To protect glass syringes, the user of a bench pump sets a hard end to the pusher's travel, anywhere along one of its guide rods. The rod is 5.96 mm stainless steel; its axis lies 11.1 mm above the deck and 17.8 mm from a 6.3 mm lead screw. The pusher meets the stop with a plastic bush flange, 11 mm across and centred on the rod, and if the motor runs on until it stalls the stop gets an estimated 275 N. Every millimetre of its length is lost from the pusher's travel. It is reset with a hand tool, on an indoor bench that is wiped damp; 1,200 a year.

A plain ring with one set screw does this job and can be moved in seconds. It is turned from stainless 303, which suits the rod and the damp cloth, then reamed and tapped across.

The bore is 6 mm, so it slides with 0.04 mm of play. The outside is 12.7 mm. After 0.4 mm chamfers the face is still 11.9 mm wide and supports the whole 11 mm flange. It clears the deck by 4.75 mm and the screw by 8.3 mm.

The wall is 3.35 mm thick, nearly five turns of an M4 thread. I estimate that an M4 set screw holds 450 N on the rod, against 275 N; this is to be tested. A length of 7.1 mm leaves about 1.5 mm beside the M4 hole at each end and takes little from the travel.

The model, in build123d:

```python
"""Stop collar."""

import math
from build123d import *

LEAD_IN = 0.3  # chamfer at the mouth of a bore
DRILL_POINT = 140
ROD_HOLE = 6
COLLAR_D = 12.7
COLLAR_L = 7.1
COLLAR_CHAMFER = 0.4
COLLAR_SCREW = 4


def along_x(x=0, y=0, z=0):
    return Plane((x, y, z), x_dir=(0, 1, 0), z_dir=(1, 0, 0))


def facing(at, way):
    return Plane(at, z_dir=way)


def bore(d, depth, lead_in=0.0, point=False):
    """A hole from z = 0 along +z, with its lead-in and the cone of its drill."""
    r = d / 2
    tip = r / math.tan(math.radians(DRILL_POINT / 2)) if point else 0
    mouth = [(r + lead_in, 0), (r, lead_in)] if lead_in else [(r, 0)]
    with BuildPart(mode=Mode.PRIVATE) as hole:
        with BuildSketch(Plane.XZ):
            Polygon((0, 0), *mouth, (r, depth), (0, depth + tip), align=None)
        revolve(axis=Axis.Z)
    return hole.part


with BuildPart() as collar:
    Cylinder(COLLAR_D / 2, COLLAR_L)
    chamfer(collar.edges().filter_by(GeomType.CIRCLE), COLLAR_CHAMFER)
    with Locations(facing((0, 0, COLLAR_L / 2), (0, 0, -1))):
        add(bore(ROD_HOLE, COLLAR_L, LEAD_IN), mode=Mode.SUBTRACT)
    with Locations(along_x()):
        add(bore(COLLAR_SCREW, COLLAR_D), mode=Mode.SUBTRACT)

result = collar.part
```
